We need the lower lid of a small servo. It closes the electronics room, keeps the circuit board up under ribs in the case above, and traps half of the lead's grommet.

Take the middle of the seam as datum. The case above is 40.7 x 20.5 outside and 38.7 x 18.5 inside, its corners filled by screw pillars. Four 2 mm screws on 36.2 x 16 enter from below; their heads are 3.8 across and seat 4.6 below the seam. The motor's solder tags reach 3.7 below it. The board's underside lies 4.6 above it; the board is 18 wide and may be touched near its long edges at x = 3.6 and 13.5. The grommet sits in the end wall at +x, in an opening 5.8 wide and 3.2 high centred on the seam, and its waist suits a 1.0 wall.

Loads are the screws' clamping and light knocks, at -20 to 60 °C. Yearly need: 200,000.

A shallow tray with posts is a straight-pull moulding, parted at the rim. PA6-GF30 keeps the thin floor stiff under four screw heads.

The floor is 1.0 thick and its inside lies 3.8 below the seam, which clears the motor's tags by 0.1. The walls are 1.0, as the grommet's waist asks, with 1.5° of draft.

Four posts, 1.0 square at the seam, rise 4.6 above it and carry the board near its edges. They also stand 0.1 inside the case's side walls, so they locate the cover across its width. Four short tabs, 1.2 above the seam, do the same lengthwise. Both are chamfered at the top to find their way in.

The corners are solid round the 2.2 screw holes, so the screws clamp through them without bending the floor. Each head gets a flat spot face 0.2 deep. The end wall is notched 1.6 deep for the lower half of the grommet.

The part in CadQuery (millimetres):

```python
"""Bottom cover. Shallow tray. Origin: the middle of its underside."""

from math import radians, tan
import cadquery as cq

LENGTH = 40.7
WIDTH = 20.5
CORNER_R = 1.1
DRAFT = 0.5
WALL = 1.0
FIT = 0.05  # play a side round the screw heads
END_PLAY = 0.2  # of posts and tabs between the case's walls, half of it a side
LEAD_IN, INSIDE_R = 0.3, 0.3
LOWER_SEAM_Z = 4.8
SEAM_BREAK = 0.1
COVER_DRAFT, COVER_EDGE_R = 1.5, 0.4
SCREW_X, SCREW_Y = 36.2, 16.0
HEAD_D = 3.8
HEAD_SINK = 0.2
CLEAR_D = 2.2
PILLAR_R = 2.1
BOARD_Z = 9.4
BOARD_REST_X = (3.6, 13.5)
POST_W = 1.0
TAB_Y, TAB_H = 4.6, 1.2
NOTCH_W, NOTCH_H = 5.8, 3.2  # half in the middle case, half in the cover
LEAD_Z = LOWER_SEAM_Z


def outline(inset):
    """The case's plan, drawn in from its widest size."""
    return (
        cq.Sketch()
        .rect(LENGTH - 2 * inset, WIDTH - 2 * inset)
        .vertices()
        .fillet(max(CORNER_R - inset, 0.5))
        .reset()
    )


def pillars(radius):
    """The four screw pillars, each filling its corner of the case."""
    return (
        cq.Sketch()
        .rarray(SCREW_X + 2 * radius, SCREW_Y + 2 * radius, 2, 2)
        .rect(4 * radius, 4 * radius)
        .reset()
        .vertices()
        .fillet(radius)
        .reset()
    )


def drafted_room(inset, depth, angle=DRAFT, blend=INSIDE_R):
    """The room between walls and pillars, from its mouth at z = 0 upward, narrowing by its draft."""
    corners = (
        cq.Workplane("XY")
        .workplane(offset=depth)
        .placeSketch(pillars(PILLAR_R + depth * tan(radians(DRAFT))))
        .extrude(-depth, taper=DRAFT)
    )
    return (
        cq.Workplane("XY")
        .placeSketch(outline(inset))
        .extrude(depth, taper=angle)
        .cut(corners)
        .faces(">Z")
        .edges()
        .fillet(blend)
    )


lean = LOWER_SEAM_Z * tan(radians(COVER_DRAFT))
room = (
    drafted_room(WALL, LOWER_SEAM_Z - WALL, COVER_DRAFT)
    .rotate((0, 0, 0), (1, 0, 0), 180)
    .translate((0, 0, LOWER_SEAM_Z))
)
cover = (
    cq.Workplane("XY")
    .workplane(offset=LOWER_SEAM_Z)
    .placeSketch(outline(0))
    .extrude(-LOWER_SEAM_Z, taper=COVER_DRAFT)
    .faces("<Z")
    .edges()
    .fillet(COVER_EDGE_R)
    .faces(">Z")
    .edges()
    .chamfer(SEAM_BREAK)
    .cut(room)
)

# tabs that locate it in the middle case, and posts that hold the board up
tab_x, post_y = ((size - END_PLAY - POST_W) / 2 - WALL for size in (LENGTH, WIDTH))
posts = [(x, y * post_y) for x in BOARD_REST_X for y in (-1, 1)]
tabs = [(x * tab_x, y * TAB_Y) for x in (-1, 1) for y in (-1, 1)]
for places, top_z, root in (
    (tabs, LOWER_SEAM_Z + TAB_H, (POST_W + 2 * lean, POST_W)),
    (posts, BOARD_Z, (POST_W, POST_W + 2 * lean)),
):
    roots = (
        cq.Workplane("XY")
        .workplane(offset=WALL)
        .pushPoints(places)
        .rect(root[0] + END_PLAY, root[1] + END_PLAY)
        .extrude(LOWER_SEAM_Z - SEAM_BREAK - WALL, taper=DRAFT)
    )
    tips = (
        cq.Workplane("XY")
        .workplane(offset=LOWER_SEAM_Z - SEAM_BREAK)
        .pushPoints(places)
        .rect(POST_W, POST_W)
        .extrude(top_z - LOWER_SEAM_Z + SEAM_BREAK, taper=DRAFT)
    )
    cover = cover.union(roots).union(tips).faces(">Z").edges().chamfer(LEAD_IN / 2)

# the grommet's notch; screw holes, with a spot face for each head
notch = cq.Workplane("XY").box(3 * WALL, NOTCH_W, NOTCH_H).translate((LENGTH / 2, 0, LEAD_Z))
result = (
    cover.cut(notch)
    .faces("<Z")
    .workplane(origin=(0, 0, 0))
    .rarray(SCREW_X, SCREW_Y, 2, 2)
    .cboreHole(CLEAR_D, HEAD_D + 2 * FIT, HEAD_SINK)
)
```
